The stator is the fixed ring of an orbital hydraulic motor, clamped between two housings about 145 mm wide by four M16 bolts on a 103 mm square, each pulling 115 kN. Inside it nine rollers, 19.98 mm in diameter and 79.94 long, must spin on a 90 mm circle, the first at 0 degrees, with about 0.04 mm of end play once clamped, while the rotor sweeps out to 40.2 mm radius. It bears 210 bar and passes 1,880 Nm to the front housing through two 10 x 30 pins at 69 mm radius, 30 and 210 degrees, which need 14 mm of their length there; 6 x 16 dowels at 51 mm radius and ±100 degrees hold a plate at each end by 6 mm, and a 5 mm drain channel crosses at 68 mm radius, -60 degrees, sealed at the rear by a 7 x 1.5 O-ring. Plan for 3,000 a year.

Nine pockets of 20 mm hold the rollers with 0.02 mm of play. The bore is 86 mm, so the pocket centres lie 2 mm inside the metal and each pocket wraps more than half a roller. The rotor still clears the bore by 2.8 mm.

The length is 80 mm. Four bolts at 115 kN squeeze the ring by about 0.02 mm, which leaves 0.04 mm of end play.

Ductile iron suits a thick ring that gets its outline from the mould. It is cast with a small hole, so the pockets are drilled in solid metal before the bore opens them. Pockets and end faces are ground. The thinnest wall between a pocket and a bolt hole is 9.8 mm.

The pins sit in blind holes, 17 mm deep. If friction is ignored, each carries 1,880 / (2 x 0.069) = 13,600 N, or 173 MPa in shear. A counterbore 10 mm wide and 1.15 mm deep takes the drain's O-ring.

The model, in FreeCAD:

```python
"""Stator."""

import math
import FreeCAD as App
import Part
from FreeCAD import Vector

EDGE = 0.5
STACK = (74, 64.5, 12)
BULGE_R = 70
GEAR_L = 80
ROLLERS = 9
POCKET_D = 20
POCKET_R = 45
STATOR_BORE = 86
TIE_SQUARE = 103
TIE_HOLE = 17
PIN_D = 10
PIN_R = 69
PIN_ANGLE = 30
PIN_IN = 16
DOWEL_D = 6
DOWEL_R = 51
DOWEL_ANGLE = 100
DOWEL_IN = 10
RETURN_D = 5
RETURN_R = 68
RETURN_ANGLE = -60
RETURN_SINK = 10
RETURN_SINK_L = 1.15
UP = Vector(0, 0, 1)
DOWN = Vector(0, 0, -1)


def polar(r, degrees):
    return r * math.cos(math.radians(degrees)), r * math.sin(math.radians(degrees))


def circle_of(r, count, start=0):
    return [polar(r, start + 360 * k / count) for k in range(count)]


TIE_BOLTS = circle_of(TIE_SQUARE / math.sqrt(2), 4, 45)
PINS = circle_of(PIN_R, 2, PIN_ANGLE)
POCKETS = circle_of(POCKET_R, ROLLERS)
DOWELS = [polar(DOWEL_R, DOWEL_ANGLE), polar(DOWEL_R, -DOWEL_ANGLE)]
RETURN = polar(RETURN_R, RETURN_ANGLE)


def drilled(d, depth, start, axis, point=140):
    """A blind hole with the drill's point, from start along axis."""
    hole = Part.makeCylinder(d / 2, depth, start, axis)
    tip = Part.makeCone(d / 2, 0, d / 2 / math.tan(math.radians(point / 2)), start + axis * depth, axis)
    return hole.fuse(tip)


def bulged_square(middle, corner, radius):
    slope = math.degrees(math.atan2(middle - corner, corner))
    arcs = []
    for k in range(8):
        if k % 2:
            tip, r, half = corner * math.sqrt(2), radius, 45 - slope
        else:
            tip, r, half = middle, BULGE_R, slope
        centre = Vector(*polar(tip - r / math.cos(math.radians(half)), 45 * k))
        arcs.append([centre + Vector(*polar(r, 45 * k + turn)) for turn in (-half, 0, half)])
    edges = []
    for k, arc in enumerate(arcs):
        edges.append(Part.LineSegment(arcs[k - 1][2], arc[0]).toShape())
        edges.append(Part.Arc(*arc).toShape())
    return Part.Face(Part.Wire(edges))


stator = bulged_square(*STACK).extrude(Vector(0, 0, GEAR_L))
stator = stator.makeChamfer(EDGE, [edge for edge in stator.Edges if edge.BoundBox.ZLength < 0.01])

holes = [Part.makeCylinder(STATOR_BORE / 2, GEAR_L)]
holes += [Part.makeCylinder(POCKET_D / 2, GEAR_L, Vector(x, y, 0)) for x, y in POCKETS]
holes += [Part.makeCylinder(TIE_HOLE / 2, GEAR_L, Vector(x, y, 0)) for x, y in TIE_BOLTS]
holes += [drilled(PIN_D, PIN_IN + 1, Vector(x, y, 0), UP) for x, y in PINS]
holes += [drilled(DOWEL_D, DOWEL_IN + 1, Vector(x, y, 0), UP) for x, y in DOWELS]
holes += [drilled(DOWEL_D, DOWEL_IN + 1, Vector(x, y, GEAR_L), DOWN) for x, y in DOWELS]
# drain channel
holes.append(Part.makeCylinder(RETURN_D / 2, GEAR_L, Vector(*RETURN, 0)))
holes.append(Part.makeCylinder(RETURN_SINK / 2, RETURN_SINK_L, Vector(*RETURN, GEAR_L), DOWN))

result = stator.cut(holes).removeSplitter()
Part.show(result)
```
